This plate closes the inner side of a tilting camera housing and hangs it on the tilt shaft. Datum: the tilt axis, and the shaft's shoulder (25 across) as zero, outward positive; y to the rear.

The shaft's end is 20 across with a flat 9 above the axis, and takes an M20 nut, 30 across flats. The cast housing offers a recess 8 deep, from y −67.95 to 65.95 and z ±61.95, with 4.15 corners. Its M3 screws enter at depth 4, downward at y ±45 and forward at z ±35. A camera bracket needs two M4 screws at y ±18, z −47.

The head's wall, 2 mm inward, has an arc groove of radius 30, 6.4 wide and 4 deep, which ends the tilt at 95 degrees; provide what runs in it, at the top. The drive pushes with up to 11 N m. The housing may be leaned on with 150 N, 99 out. Outdoors; 100 a year.

Threads in the edges decide the thickness: an M3 in an 8 mm plate keeps 2.5 mm on each side, and 8 also fills the housing's recess. It is milled from 6061-T6 plate.

The outline is 133.6 × 123.6 with 4 mm corners, 0.15 smaller than the recess all round. A D-shaped hole, 20.06 across with its flat at 9.03, slides over the shaft's end and carries the tilt torque. The nut clamps the plate on the shoulder, which takes the 150 × 99 = 14.9 N m of someone leaning.

An M6 thread, 30 above the axis, takes a headless screw that stands out inward into the groove. At 11 N m it pushes with 11 / 0.03 = 367 N, and a bent screw is cheap to replace. The hole clears the nut by more than 9 mm. Two M4 threads below hold the bracket.

CAD program (FreeCAD, mm):

```python
"""Left pod plate; the pod is the camera housing.

x points outward, and the shaft's shoulder lies at x = 66; y (to the rear) and z (up) start from the tilt axis.
"""

import FreeCAD as App
import Part
from FreeCAD import Vector

PITCH = {2: 0.4, 3: 0.5, 4: 0.7, 5: 0.8, 6: 1.0, 8: 1.25}  # ISO coarse threads
COVER_THREAD = 8
POD_X = (66, 165)
POD_FRONT = -72
POD_BACK = (70, 56)
POD_HALF_H = (66, 53)
POD_PLATE_T = 8
POD_PLATE_IN = 4.2
POD_PLATE_R = 4
POD_TOP_SCREWS, POD_BACK_SCREWS = (-45, 45), (-35, 35)
TILT_END_R = 10
TILT_FLATS = 18
TILT_STOP_R = 30
SHELF_SCREWS = [(-18, -47), (18, -47)]
OUTWARD = Vector(1, 0, 0)


def tapped(d, depth, point, way):
    """A blind tapped hole, with the run-out of its tap drill."""
    thread = Part.makeCylinder(d / 2, depth, point, -way)
    drill = Part.makeCylinder((d - PITCH[d]) / 2, depth + 2 * PITCH[d], point, -way)
    return thread.fuse(drill)


def pod_section(x, wall=0):
    """The pod's outline at x, wall inside its outer face, as (front, back, half height)."""
    f = (x - POD_X[0]) / (POD_X[1] - POD_X[0])
    back, half = (a + (b - a) * f - wall for a, b in (POD_BACK, POD_HALF_H))
    return POD_FRONT + wall, back, half


def pod_screws(wall):
    _, back, top = pod_section(POD_X[0], wall)
    x = POD_X[0] + POD_PLATE_T / 2
    return [(Vector(x, y, top), Vector(0, 0, 1)) for y in POD_TOP_SCREWS] + [
        (Vector(x, back, z), Vector(0, 1, 0)) for z in POD_BACK_SCREWS
    ]


def pod_plate():
    x = POD_X[0]
    front, back, half = pod_section(x, POD_PLATE_IN)
    plate = Part.makeBox(POD_PLATE_T, back - front, 2 * half, Vector(x, front, -half))
    corners = [e for e in plate.Edges if e.BoundBox.XLength > POD_PLATE_T / 2]
    plate = plate.makeFillet(POD_PLATE_R, corners)

    # D hole for the tilt shaft
    shaft = Part.makeCylinder(TILT_END_R + 0.03, POD_PLATE_T, Vector(x, 0, 0), OUTWARD)
    flat = Part.makeBox(POD_PLATE_T, 20, 10, Vector(x, -10, TILT_FLATS / 2 + 0.03))
    holes = [shaft.cut(flat)]

    holes += [Part.makeCylinder(2, POD_PLATE_T, Vector(x, y, z), OUTWARD) for y, z in SHELF_SCREWS]
    holes += [tapped(3, COVER_THREAD, point, way) for point, way in pod_screws(POD_PLATE_IN)]
    return plate.cut(holes)


TILT_STOP_SCREW = Vector(POD_X[0] + POD_PLATE_T, 0, TILT_STOP_R)

plate = pod_plate()
plate = plate.cut(Part.makeCylinder(3, POD_PLATE_T, TILT_STOP_SCREW, -OUTWARD))

result = plate.removeSplitter()
Part.show(result)
```
